This is the underside of a toy drone. Datum: floor z = 0, front motors on y = 0, x = 0 in the middle; mm.
- Closes the upper shell at z = 37: body 38.6 wide, neck 29, two hollow arms, tail ring round (0, 102) with a 35 radius opening.
- Upper-shell bosses, 3.2 across, for 1.4 screws. Faces at z = 37.8: (±33.6, 10.5), (±12.9, 66.6), (±26.4, 128.9), (0, 142). Faces at z = 40.9: (±14.2, 28).
- The arms end in round pods, 17.5 across, at (±47, 0).
- Two strips hook behind the upper ring's wall, whose inner face has a radius of 36.55 round (0, 103.5). Their middles lie at bearings of 8.5° and 171.5° from +x, their hooks 14° to either side; between the hooks this part backs the wall.
- Carries a 7 × 20 motor at (0, 102), shaft up, front face at z = 28, thrust 0.2 N. Its leads run forward to the circuit board.
- A foot caps the motor from below. Its rim, 11.1 across, stands at z = 13.7, its 3 wide slots fit over two posts along x, and a 1.4 screw holds it to a boss at (0, 109.3) with its face at z = 12.
- Blades: radius 30.4, z about 36.
- Holds an 8 × 20 × 38 cell, loaded from below, with its connector in front.
- A snap door, 22.8 × 47.2 × 1.1, closes the bay from y = 15.6 to 62.8, its underside at z = 30.8. Two tongues, 3 wide at x = ±8, rest at z = 31.9 and reach y = 64.1; an 8 wide latch in front catches on an edge at y = 12.1, z = 33.1.
- Board sockets hang to z = 42.5; one plug at y = 44 goes in from below after closing.
- A switch at (0, 8.3) hangs to z = 40.4; its 1.5 square lever slides 2 along x and reaches z = 30.4.
- 100,000 a year; simple tooling.

One ABS injection moulding does all this, because every feature can be drawn straight up or down, so the mould needs no slides. The belly's skin is 1.1 mm thick.

The bay is 21.4 mm wide at its mouth and 43.9 mm long, which leaves room for the connector in front of the cell. Its roof is at z = 40.9, and two windows in it pass the power lead and give access to the last plug.

Nine wells take the screw heads. The two in the body rise as sockets, 3.4 mm across and 1 mm deep, round the upper bosses and locate the shells.

Four ribs carry the motor. They run level under the blades, then climb to the ring. They are 2.4 mm thick with a 3.2 mm channel, and the front one's takes the leads. The motor's sleeve has a 6.98 mm centring band and three crush ribs on a 6.90 mm bore. Thrust pulls the can up against a 1.1 mm lip.

The model, in CadQuery:

```python
"""Lower shell."""

import math
import cadquery as cq

TRACK = 94  # between the front motors
TAIL_Y = 102  # the tail motor's axis
ARM_ANGLE = 37  # forward sweep of the arms
SEAM_Z = 37  # where the shells meet
LOWER_FACE_Z = 28
WALL = 1.1
DRAFT, RIB_DRAFT = 1, 0.7
PLAY = 0.2  # between mouldings
LEAN = math.tan(math.radians(DRAFT))
BODY = [
    (0, 13.6, 7.0, 5.0, 1.6, 4),
    (6, 15.8, 12.5, 3.4, 4.1, 4),
    (12, 17.5, 16.1, 2.7, 5.5, 4),
    (18, 18.8, 18.4, 2.5, 5.9, 4),
    (24, 19.3, 19.8, 2.4, 5.9, 4),
    (30, 19.0, 20.2, 2.4, 5.9, 4),
    (36, 18.1, 19.4, 2.3, 5.9, 4),
    (42, 16.9, 17.4, 2.2, 5.9, 4.5),
    (48, 16.2, 14.7, 2.1, 5.9, 5),
    (54, 16.6, 11.9, 2.2, 5.9, 5),
    (60, 18.2, 9.7, 2.7, 5.9, 4.5),
    (66, 21.4, 8.4, 3.3, 5.7, 3.5),
    (72, 25.7, 7.9, 3.6, 4.6, 3.2),
    (78, 30.5, 7.9, 4.0, 3.2, 3.6),
    (84, 34.4, 8.2, 4.0, 2.2, 4.4),
    (90, 37.1, 8.5, 4.0, 1.8, 5),
    (96, 38.7, 8.7, 4.0, 1.7, 5),
    (102, 39.3, 8.7, 4.0, 1.7, 5),
    (108, 39.1, 8.6, 4.0, 1.7, 5),
    (114, 38.0, 8.4, 4.0, 1.7, 5),
    (120, 35.9, 8.1, 3.8, 1.7, 5),
    (126, 32.9, 7.7, 3.5, 1.7, 5),
    (132, 28.9, 7.3, 3.1, 1.7, 5),
    (138, 23.6, 6.8, 2.7, 1.7, 5),
    (143, 17.9, 5.5, 2.5, 1.7, 5),
    (147, 11.8, 3.9, 2.5, 1.7, 5),
    (150.5, 4.5, 2.3, 2.5, 1.6, 5),
]
NOSE_Y = 2.4
CHIN_LEAN = 45
WAIST_AT, WAIST_R, WAIST_LEAN = (33, 54.4), 18.6, 8  # the scoops that narrow the neck
BELLY_ROWS = 14  # the lower shell is hollow over so many rows
DUCT_R = 35
TAIL_SLOTS = [(74, 41.8, 4.8), (67, 41.0, 4.0), (60, 40.0, 3.3), (53, 39.3, 2.7)]  # bearing, radius, length
TAIL_SLOT_W = 1.9
ARM = [
    (6.5, -3.2, 0.2, 4.2, 43.4),
    (13, -3.9, 0.0, 4.9, 43.6),
    (19.5, -4.9, -0.4, 5.6, 43.9),
    (26, -6.3, -0.3, 6.5, 44.4),
    (32.5, -8.1, 0.8, 7.8, 45.0),
    (39, -9.8, 2.4, 9.9, 45.2),
    (45.5, -10.8, 4.5, 12.7, 44.6),
    (52, -11.2, 7.0, 15.6, 43.4),
]
ARM_COVER = 1.3
POD_R = 8.75
MOTOR_D = 7
MOTOR_L = 20
MOTOR_SEAT_D = 6.98
MOTOR_SEAT_L = 2.5
CRUSH_RIB_W, CRUSH_RIB_BORE = 0.6, 6.9  # three straight half-round ribs, formed by the same core pin, grip it
SLEEVE_R, SLEEVE_MOUTH_D, SLEEVE_SLOT_W = 4.6, 4.8, 2
HUB_R, HUB_T, HUB_TOP = 6.3, 2, 14.3  # the plate where the ribs meet; its underside lies 14.3 below the motor's face
TAIL_SLOT_ANGLES, SLEEVE_RIB_ANGLES = (-90, 30, 150), (-45, -135)
FRONT_RIB, REAR_RIB, SIDE_RIBS = -90, 90, (-29, -151)
STRUTS = {FRONT_RIB: (20, 39, 31.6, 36.6), REAR_RIB: (19.8, 46, 36, 36.4), **{a: (21.5, 38, 36, 35.6) for a in SIDE_RIBS}}  # knee radius, radius and z of the end, end of the channel
STRUT_Z, STRUT_T, STRUT_CHANNEL_W = 14.9, 2.4, 3.2
PINCH_RADII, PINCH_W = (12, 28), 1.1  # ribs that pinch a pair of leads in the front channel
STRUT_WIDTHS = [(5.4, 14), (5.8, 22), (6.8, 30), (9.4, 37)]  # width, z
POST_W, POST_R, POST_H = 2.8, 6.5, 3.8
LUG_R = 7.3
LUG_Z = 1.7
STRIP_Y = 103.5
STRIP_BEARING = 8.5
STRIP_HOOK_R = (35.4, 36.45)
STAY_SPAN, STAY_H = 20, 1.6  # between the hooks, a rib of the lower shell backs the wall
PILOT_D = 1.1
CLEAR_D = 1.6
BOSS_D = 3.2
WELL_D = 3.1
WELL_BOSS_D = 5.1
SEAT_Z = 36.7  # under the heads in arms and ring
ARM_SCREW_AT = 17  # from the motor
RING_SCREWS = [(-70, 37.7), (-110, 37.7), (45.5, 37.7), (134.5, 37.7), (90, 40)]  # bearing, radius
BODY_SCREW, BODY_SEAT_Z, SPIGOT_H = (14.2, 28), 39.8, 1
BAY_HALF, BAY_Y, BAY_TOP_Z, BAY_WALL = 10.7, (16.7, 60.6), 40.9, 1.3
BELLY_Z = 30.8
DOOR_Z = BELLY_Z + WALL
DOOR_HALF, DOOR_Y = 11.4, (15.6, 62.8)
TONGUE_X, TONGUE_W, TONGUE_L = 8, 3, 1.3
LATCH_W = 8
LATCH_TOP_Z = 40.4
KEEPER_Y = 12.1
KEEPER_W = 1.9
FRAME_HALF, FRAME_Y, FRAME_TOP_Z = 12.7, (14.2, 65.4), 33.1
ROOF_WINDOWS = [(20.6, 7, 7.4), (44.5, 16, 9)]  # y, width, length: for the power lead, and for a finger on the last plug
BOARD_Z = 43.9
SWITCH_Y = 8.3
LEVER_SIZE, LEVER_TRAVEL, LEVER_PLAY = (1.5, 1.5, 10), 2, 0.6  # the lever stands 2 out of the chin


def polar(radius, angle, y=0):
    return radius * math.cos(math.radians(angle)), y + radius * math.sin(math.radians(angle))


def along_arm(side, inward, rearward):
    c, s = polar(1, ARM_ANGLE)
    return side * (TRACK / 2 - inward * c + rearward * s), inward * s + rearward * c


RIM_SCREWS = [along_arm(s, ARM_SCREW_AT, 0.3) for s in (1, -1)] + [polar(r, a, TAIL_Y) for a, r in RING_SCREWS]
BODY_SCREWS = [(s * BODY_SCREW[0], BODY_SCREW[1]) for s in (1, -1)]


def bosses(places, d, z0, z1, draft=-RIB_DRAFT):
    """Round bosses or core pins, d across at z0, which narrow toward z1 by the draft or widen if it is negative."""
    far_r = d / 2 - abs(z1 - z0) * math.tan(math.radians(draft))
    way = cq.Vector(0, 0, 1 if z1 > z0 else -1)
    return cq.Workplane("XY").newObject(
        [cq.Solid.makeCone(d / 2, far_r, abs(z1 - z0), cq.Vector(x, y, z0), way) for x, y in places]
    )


def block(x0, x1, width, z0, z1, draft=-RIB_DRAFT):
    """A rib or blade from x0 to x1 at z0, which narrows toward z1 by the draft or widens if it is negative."""
    high = abs(z1 - z0)
    inset = high * math.tan(math.radians(draft))
    base = cq.Plane((x0, (z1 > z0) * width - width / 2, z0), (1, 0, 0), (0, z0 - z1, 0))
    wedge = cq.Solid.makeWedge(x1 - x0, high, width, inset, inset, x1 - x0 - inset, width - inset)
    return cq.Workplane(obj=wedge.moved(cq.Location(base)))


def around(shape, angles):
    return cq.Workplane("XY").newObject([shape.rotate((0, 0, 0), (0, 0, 1), angle).val() for angle in angles])


def rounded(width, length, r, y, z0, z1):
    """An upright plate with round corners, centred on x = 0."""
    return cq.Workplane("XY", origin=(0, y, z0)).rect(width, length).extrude(z1 - z0).edges("|Z").fillet(r)


def above_level(z):
    """All the room above a height."""
    return cq.Workplane("XY", origin=(0, 0, z)).box(400, 400, 100, centered=(True, True, False))


def sector(outline, span):
    """An outline in radius and z, turned through span degrees about the x axis' bearing."""
    return (
        cq.Workplane("XZ")
        .polyline(outline)
        .close()
        .revolve(span, (0, 0, 0), (0, 1, 0))
        .rotate((0, 0, 0), (0, 0, 1), -span / 2)
    )


def pinch_ribs(radius, z0, z1):
    """Two ribs that leave a gap for a pair of leads along +x."""
    return (
        cq.Workplane("XY", origin=(radius, 0, z0))
        .pushPoints([(0, s * (PINCH_W / 2 + 1)) for s in (1, -1)])
        .rect(1.2, 2)
        .extrude(z1 - z0)
    )


def body_section(y, half, high, fullness, skirt):
    """A superellipse below the seam, which runs on past it by skirt."""
    quarter = [(half + LEAN * d, -d) for d in (skirt, skirt / 2)]
    for angle in range(0, 91, 9):
        c, s = polar(1, angle)
        reach = (abs(c) ** fullness + s**fullness) ** (-1 / fullness)
        quarter.append(((half - LEAN * high * s * reach) * c * reach, high * s * reach))
    poles = [cq.Vector(x, y, SEAM_Z - z) for x, z in quarter + [(-x, z) for x, z in quarter[-2::-1]]]
    spans = len(poles) - 3
    # Points of the uniform cubic B-spline at its knots
    points = [
        poles[0],
        (poles[1] * 3 + poles[2] * 7 + poles[3] * 2) * (1 / 12),
        *((poles[i] + poles[i + 1] * 4 + poles[i + 2]) * (1 / 6) for i in range(2, spans - 1)),
        (poles[-2] * 3 + poles[-3] * 7 + poles[-4] * 2) * (1 / 12),
        poles[-1],
    ]
    bow = cq.Edge.makeSpline(
        points,
        tangents=[(poles[1] - poles[0]) * 3, (poles[-1] - poles[-2]) * 3],
        parameters=[float(k) for k in range(spans + 1)],
        scale=False,
    )
    return cq.Wire.assembleEdges([bow, cq.Edge.makeLine(poles[-1], poles[0])])


def body(wall=0, count=len(BODY)):
    """The skin of body, neck and ring below the seam, or with a wall the room under it, over the first count rows."""
    rows = [(r[0], r[1], *r[4:6]) for r in BODY]
    sections = []
    for k, (y, half, high, fullness) in enumerate(rows[:count]):
        before, after = rows[max(k - 1, 0)], rows[min(k + 1, len(rows) - 1)]
        side_wall, top_wall = (wall * math.hypot(1, (after[i] - before[i]) / (after[0] - before[0])) for i in (1, 2))
        sections.append(body_section(y, half - side_wall, high - top_wall, fullness, 1.5 + wall))
    chin = cq.Plane((0, NOSE_Y + wall * 1.4, SEAM_Z), (1, 0, 0), (0, 1, math.tan(math.radians(CHIN_LEAN))))
    before_chin = cq.Workplane(chin).rect(100, 100).extrude(-40)
    near_r, far_r = (WAIST_R + wall + z * math.tan(math.radians(WAIST_LEAN)) for z in (-4, 16))
    scoop = cq.Workplane(
        obj=cq.Solid.makeCone(near_r, far_r, 20, cq.Vector(*WAIST_AT, SEAM_Z + 4), cq.Vector(0, 0, -1))
    )
    return cq.Workplane(obj=cq.Solid.makeLoft(sections)).cut(before_chin).cut(scoop).cut(scoop.mirror("YZ"))


def flared(widths):
    """A rib's width over its height, run out along +x."""
    right, left = ([(s * w / 2, z) for w, z in widths] for s in (1, -1))
    skirt = right[0][1] - 3
    outline = (
        cq.Sketch()
        .spline(right)
        .segment(right[-1], left[-1])
        .spline(left)
        .segment(left[0], (left[0][0], skirt))
        .segment((left[0][0], skirt), (right[0][0], skirt))
        .segment((right[0][0], skirt), right[0])
        .assemble()
    )
    return cq.Workplane("YZ").placeSketch(outline).extrude(DUCT_R + 15)


def strut_line(angle, above):
    """Inner end, knee and outer end of a lower rib, that far above its underside."""
    knee_r, end_r, end_z, _ = STRUTS[angle]
    slope = math.atan2(end_z - STRUT_Z, end_r - knee_r)
    knee = (knee_r - above * math.tan(slope / 2), STRUT_Z + above)
    return [(MOTOR_D / 2 - 0.5, knee[1]), knee, (end_r, end_z + above / math.cos(slope))]


def over_strut(angle, above, width, start, end):
    """All that lies above a line along a lower rib, between two radii."""
    line = strut_line(angle, above)
    return (
        cq.Workplane("XZ")
        .polyline([*line, (line[-1][0], SEAM_Z + 9), (line[0][0], SEAM_Z + 9)])
        .close()
        .extrude(width, both=True)
        .intersect(block(start, end, width, STRUT_Z, SEAM_Z + 8))
    )


def strut_channel(angle):
    if angle != FRONT_RIB:
        return over_strut(angle, WALL, STRUT_CHANNEL_W, LUG_R + BOSS_D, STRUTS[angle][3])
    channel = over_strut(angle, WALL, STRUT_CHANNEL_W, SLEEVE_R, STRUTS[angle][3])
    for r in PINCH_RADII:
        channel = channel.cut(pinch_ribs(r, 0, DOOR_Z))
    return channel


def strut(angle):
    """One rib of the lower cage, along +x: level to its knee, then straight up to the ring."""
    under = strut_line(angle, 0)
    top_z = DOOR_Z if angle == FRONT_RIB else SEAM_Z
    return (
        cq.Workplane("XZ")
        .polyline([*under, (under[-1][0], top_z), (under[0][0], top_z)])
        .close()
        .extrude(6, both=True)
        .cut(over_strut(angle, STRUT_T, 14, 0, DUCT_R - 0.7))
        .intersect(flared(STRUT_WIDTHS))
    )


def at_tail(shape, angle=0):
    return shape.rotate((0, 0, 0), (0, 0, 1), angle).translate((0, TAIL_Y, 0))


def at_lower_motor(shape):
    return shape.rotate((0, 0, 0), (0, 1, 0), 180).translate((0, TAIL_Y, LOWER_FACE_Z))


def tail_sleeve():
    """Seat of a tail motor, from the motor's face backward: sleeve, hub plate, and the posts and boss for the cap."""
    post = block(SLEEVE_R - 0.3, POST_R, POST_W, HUB_TOP - HUB_T, HUB_TOP + POST_H, 0.5)
    return (
        bosses([(0, 0)], 2 * SLEEVE_R, -WALL, HUB_TOP - 1, -0.7)
        .union(around(block(SLEEVE_R - 0.5, SLEEVE_R + 0.5, 0.9, -0.6, HUB_TOP - 1.2), SLEEVE_RIB_ANGLES))
        .union(cq.Workplane("XY", origin=(0, 0, HUB_TOP)).circle(HUB_R).extrude(-HUB_T))
        .union(around(post, (0, 180)))
        .union(bosses([(0, LUG_R)], BOSS_D, HUB_TOP + LUG_Z, HUB_TOP - 3))
    )


def sleeve_slots():
    return around(block(2, SLEEVE_R + 0.15, SLEEVE_SLOT_W, 1.5, HUB_TOP + 2), TAIL_SLOT_ANGLES)


def motor_bore(length, first_rib):
    """From the motor's face backward: the mouth in the end lip, the seat, the drafted bore with its ribs, and a lead-in."""
    seat_r, mouth_r = MOTOR_SEAT_D / 2, SLEEVE_MOUTH_D / 2
    end_r = seat_r + (length - MOTOR_SEAT_L) * LEAN
    ribs = (
        cq.Workplane("XY")
        .polarArray((CRUSH_RIB_BORE + CRUSH_RIB_W) / 2, first_rib, 360, 3)
        .circle(CRUSH_RIB_W / 2)
        .extrude(length - MOTOR_SEAT_L / 2)
    )
    return (
        cq.Workplane("XZ")
        .polyline([
            (0, -3),
            (mouth_r, -3),
            (mouth_r, 0),
            (seat_r, 0),
            (seat_r, MOTOR_SEAT_L),
            (end_r, length - 0.3),
            (end_r + 0.1, length),
            (end_r + 0.25, MOTOR_L),
            (0, MOTOR_L),
        ])
        .close()
        .revolve(360, (0, 0, 0), (0, 1, 0))
        .cut(ribs)
    )


def tail_sleeve_room():
    pilot = cq.Workplane("XY", origin=(0, LUG_R, HUB_TOP + LUG_Z + 1)).circle(PILOT_D / 2).extrude(-LUG_Z - 5)
    return motor_bore(HUB_TOP, REAR_RIB).union(sleeve_slots()).union(pilot)


def duct():
    """The opening of the ring in the lower shell."""
    return bosses([(0, TAIL_Y)], 2 * DUCT_R, SEAM_Z + 2, SEAM_Z - 35)


def tail_slots():
    slots = [
        cq.Workplane("XY")
        .box(length, TAIL_SLOT_W, 4, centered=(True, True, False))
        .rotate((0, 0, 0), (0, 0, 1), bearing + 4)
        .translate((*polar(radius, bearing, TAIL_Y), SEAM_Z - 3))
        .val()
        for bearing, radius, length in TAIL_SLOTS
    ]
    return cq.Workplane("XY").newObject(slots)


def arm_cover():
    """The plate that closes the left arm from below."""
    front, rear = ([along_arm(1, row[0], row[k]) for row in ARM] for k in (1, 3))
    outline = (
        cq.Sketch()
        .spline(front)
        .segment(front[-1], rear[-1])
        .spline(rear)
        .segment(rear[0], front[0])
        .assemble()
    )
    pod = cq.Workplane("XY", origin=(TRACK / 2, 0, SEAM_Z - 5)).circle(POD_R + PLAY).extrude(10)
    return cq.Workplane("XY", origin=(0, 0, SEAM_Z + 0.5)).placeSketch(outline).extrude(-ARM_COVER - 0.5).cut(pod)


def bay_room(more=0):
    """The cell's bay, which is hollow from below."""
    length = BAY_Y[1] - BAY_Y[0] + 2 * more
    room = block(-BAY_HALF - more, BAY_HALF + more, length, BELLY_Z - 1, BAY_TOP_Z + min(more, WALL), RIB_DRAFT)
    return room.translate((0, sum(BAY_Y) / 2, 0))


def door_room(more=PLAY):
    length = DOOR_Y[1] - DOOR_Y[0] + 2 * more
    top_z = DOOR_Z + more
    return rounded(2 * (DOOR_HALF + more), length, 0.6 + more, sum(DOOR_Y) / 2, top_z, top_z - 2 * WALL)


def latch_room(end_y, more=PLAY):
    """The way for the door's latch through the bay's front wall and the frame."""
    room = block(end_y, BAY_Y[0] + 1, LATCH_W + 2 * more, BELLY_Z - 1, LATCH_TOP_Z + 0.3, RIB_DRAFT)
    return room.rotate((0, 0, 0), (0, 0, 1), 90)


def tongue_pockets():
    start, width = BAY_Y[1] - 1, TONGUE_W + 4 * PLAY
    return (
        cq.Workplane("XY", origin=(0, start, DOOR_Z))
        .pushPoints([(TONGUE_X, 0), (-TONGUE_X, 0)])
        .box(width, DOOR_Y[1] + TONGUE_L + PLAY - start, 2, centered=(True, False, False))
    )


def lower_bosses(foot_z):
    """Bosses round the wells for the screw heads; those in the body rise as spigots."""
    rim = bosses(RIM_SCREWS, WELL_BOSS_D, SEAT_Z + WALL, foot_z)
    spigots = bosses(BODY_SCREWS, WELL_BOSS_D + 0.3, BODY_SEAT_Z + WALL + SPIGOT_H, foot_z)
    return cq.Workplane("XY").newObject(rim.vals() + spigots.vals())


def lower_room():
    return body(WALL, BELLY_ROWS).cut(bay_room(BAY_WALL)).cut(lower_bosses(BELLY_Z))


def make_lower_shell():
    # Skin: belly, the ring's lower lip and the arm covers
    cover = arm_cover()
    shell = body().union(cover).union(cover.mirror("YZ")).cut(duct()).cut(above_level(SEAM_Z))

    # Lower cage and the seat of its motor
    for a in STRUTS:
        shell = shell.union(at_tail(strut(a), a))
    shell = shell.union(at_lower_motor(tail_sleeve())).cut(lower_room())
    for a in STRUTS:
        shell = shell.cut(at_tail(strut_channel(a), a))
    shell = shell.cut(at_lower_motor(tail_sleeve_room()))
    slots = tail_slots()
    shell = shell.cut(slots).cut(slots.mirror("YZ"))

    # Stays behind the strips' walls
    inner, outer = STRIP_HOOK_R
    stay = (
        sector(
            [(inner, -0.5), (outer, -0.5), (outer - 0.02, STAY_H - 0.4), (outer - 0.3, STAY_H), (inner + 0.03, STAY_H)],
            STAY_SPAN,
        )
        .rotate((0, 0, 0), (0, 0, 1), STRIP_BEARING)
        .translate((0, STRIP_Y, SEAM_Z))
    )
    shell = shell.union(stay).union(stay.mirror("YZ"))

    # Door frame, bay, bosses, and two ribs behind the bay that pinch the tail motor's leads
    frame = rounded(2 * FRAME_HALF, FRAME_Y[1] - FRAME_Y[0], 1.5, sum(FRAME_Y) / 2, BELLY_Z, FRAME_TOP_Z)
    keeper = rounded(LATCH_W + 2 * KEEPER_W, 2 * (KEEPER_W + 1), 1.5, KEEPER_Y + 1, BELLY_Z, FRAME_TOP_Z)
    shell = (
        shell.union(frame.union(keeper))
        .union(bay_room(BAY_WALL).intersect(above_level(SEAT_Z)))
        .union(lower_bosses(SEAT_Z - 0.2))
    )
    rib = block(-0.5, 0.5, 2, BAY_TOP_Z, FRAME_TOP_Z - 0.5, -0.6)
    for s in (1, -1):
        shell = shell.union(rib.translate((s * (PINCH_W + 1) / 2, BAY_Y[1] + BAY_WALL + 0.3, 0)))
    shell = (
        shell.cut(bay_room())
        .cut(tongue_pockets())
        .cut(bosses(RIM_SCREWS, WELL_D, SEAT_Z, BELLY_Z - 2))
        .cut(bosses(BODY_SCREWS, WELL_D, BODY_SEAT_Z, BELLY_Z - 2))
        .cut(bosses(BODY_SCREWS, BOSS_D + PLAY, BODY_SEAT_Z + WALL, BOARD_Z, -3))
        .cut(latch_room(KEEPER_Y))
        .cut(door_room())
    )

    # Holes for the screws, the lever's slot and the windows in the bay's roof
    holes = (
        cq.Workplane("XY", origin=(0, 0, SEAM_Z - 3))
        .pushPoints(RIM_SCREWS + BODY_SCREWS)
        .circle(CLEAR_D / 2)
        .extrude(BOARD_Z - SEAM_Z + 3)
    )
    shell = shell.cut(holes)
    for y, width, length in ROOF_WINDOWS:
        shell = shell.cut(rounded(width, length, 1, y, SEAM_Z - 3, BOARD_Z))
    lever_slot = cq.Workplane("XY", origin=(0, SWITCH_Y, BELLY_Z)).box(
        LEVER_SIZE[0] + LEVER_TRAVEL + LEVER_PLAY,
        LEVER_SIZE[1] + LEVER_PLAY,
        SEAM_Z - BELLY_Z,
        centered=(True, True, False),
    )
    return shell.cut(lever_slot)


result = make_lower_shell()
```
